Part of a joystick's lower end: it presses the switches, meets the stop that limits tilt, and supports the centring spring. Heights are from the tilting point; the part moves with a 7 mm steel stem.

- Four switch plungers surround it at -15.85, their tips 8.35 mm from the axis. Each switches after 1.2 mm and bottoms at 2.2 mm.
- Switching is wanted at 5 to 6 degrees of tilt, with no plunger touched at rest.
- The stop is a polycarbonate plate from -24.6 to -26.6, with a square opening that widens downward, each side sloping 7.4 degrees. Toward each flat side it allows 8 degrees for a round part 9.4 mm in diameter at -26.6.
- Spring: 12 mm outside, its lower end at -17.5, pressing down with up to 15 N.
- A clip on the stem supports the part at -29.
- Side force at the stop: 175 N.
- 4,000 a year; dry, no lubrication.

It slides on plungers and knocks against a stop thousands of times, so acetal suits it: low friction, and tough. It is moulded with the parting at the lip of its cup.

The cup is 16 mm in diameter, which leaves about 0.35 mm to each plunger. Adding 1.2 mm of travel, switching comes at 5.6 degrees. At 8 degrees a plunger is pushed about 2 mm, short of its end.

The cup is 4.5 mm deep with 1.5 mm walls. Its 13 mm mouth keeps the 12 mm spring central, and its floor is at -17.5.

Below it a sleeve runs down to the clip at -29. It is drafted so that it measures 9.4 mm at the stop's lower face. Its wall there is about 1 mm, but the steel stem backs it: 175 / (7 x 2) = 12.5 MPa of bearing pressure in the bore. Outside, 8 degrees of tilt less 0.6 of draft match the 7.4 degree slope of the stop's sides, so the round sleeve meets a flat side along a line 2 mm long. With moduli of 2800 MPa for acetal and 2350 MPa for polycarbonate, Hertz's formula gives a band 1.2 mm wide and a peak of about 93 MPa. Acetal yields at about 65 MPa, but under a line contact only from a peak of about 1.7 x 65 = 110 MPa, so it carries the force, with little to spare.

The bore narrows from 7.5 to 7.26 mm, for easy fitting on the stem.

The part in OpenSCAD (millimetres):

```openscad
// Actuator.

$fn = 96;

BASE_H = 36;
FOOT_H = 8;
DECK = FOOT_H + BASE_H;
DRAFT = 0.6;
WALL = 1.5;
ROOT_R = 0.4;
PIVOT_Z = DECK - 2;
STUB_D = 7;
CLIP_Z = -29;
PLATE_T = 1.5;
PLATE_POST = 4;
BODY_T = 2.5;
BODY_TOP = DECK - PLATE_POST - PLATE_T - PIVOT_Z;
SEAT_Z = BODY_TOP - BODY_T;
SLEEVE_D = 9.4;
SPRING_FITTED = 10;
SPRING_Z = SEAT_Z - WALL - SPRING_FITTED;
ACTUATOR_D = 16;
ACTUATOR_CUP = 4.5;
MICRO_Z = -21;
PCB_T = 1.6;
GATE_T = 2;
GATE_BOSS = 2;
GATE_Z = MICRO_Z - PCB_T - GATE_BOSS - GATE_T;

floor = SPRING_Z - WALL;
lip = SPRING_Z + ACTUATOR_CUP;
slope = tan(DRAFT);
cup_r = ACTUATOR_D / 2 - WALL;
cup_root_r = cup_r - ACTUATOR_CUP * slope;
sleeve_r = SLEEVE_D / 2 + (floor - GATE_Z) * slope;
bore_r = (STUB_D + 0.5) / 2;

module actuator() {
    rotate_extrude()
        // Rounds the inside corners of the moulding.
        offset(r = -ROOT_R) offset(delta = ROOT_R)
            polygon([
                [cup_r, lip],
                [ACTUATOR_D / 2, lip],
                [ACTUATOR_D / 2 - (lip - floor) * slope, floor],
                [sleeve_r, floor],
                [sleeve_r - (floor - CLIP_Z) * slope, CLIP_Z],
                [bore_r - (SPRING_Z - CLIP_Z) * slope, CLIP_Z],
                [bore_r, SPRING_Z],
                [cup_root_r, SPRING_Z],
            ]);
}

actuator();
```
